Stop a lithium pouch cell from rattling in its closed plastic case. The cell is 16 mm wide, 36 mm long and 7 mm thick, and lies flat on the case's floor. Between its upper face and the lid there is a gap of 0.7 mm, left free because the pouch swells with age. Whatever you put there must take up the gap when the cell is new, give way as it swells, and never press hard on one spot.

The case flies in a toy quadcopter that falls from 1 m and vibrates all the time. It goes in by hand before the lid is shut. Hooks run down beside the cell, so stay on its upper face. 200,000 a year.

Something that fills a gap now and yields later is a soft foam. A piece die cut from adhesive-backed sheet can be stuck on the cell before the lid goes on.

It is 1 mm thick, so the lid squeezes it to 0.7 mm, or by 30 %. That holds the new cell still and leaves the foam room to give as the pouch grows.

At 8 x 12 mm it covers 96 of the cell's 576 mm², about a sixth. The pouch can bulge freely round it, while the pressure is still spread over an area and not a point. Placed in the middle it stays 4 mm from the cell's sides, well away from the hooks. Its corners are rounded to 1 mm, so they don't peel.

CAD program (FreeCAD, mm):

```python
"""Foam tape. Stuck on the cell and squeezed by the lid: it stops the cell rattling, and gives as it swells."""

import FreeCAD as App
import Part
from FreeCAD import Vector

PAD_R = 1
TAPE_WIDE, TAPE_LONG, TAPE_THICK = 8, 12, 1

tape = Part.makeBox(TAPE_WIDE, TAPE_LONG, TAPE_THICK, Vector(-TAPE_WIDE / 2, -TAPE_LONG / 2, 0))
corners = [e for e in tape.Edges if e.BoundBox.ZLength > TAPE_THICK / 2]
tape = tape.makeFillet(PAD_R, corners)

result = tape
Part.show(result)
```
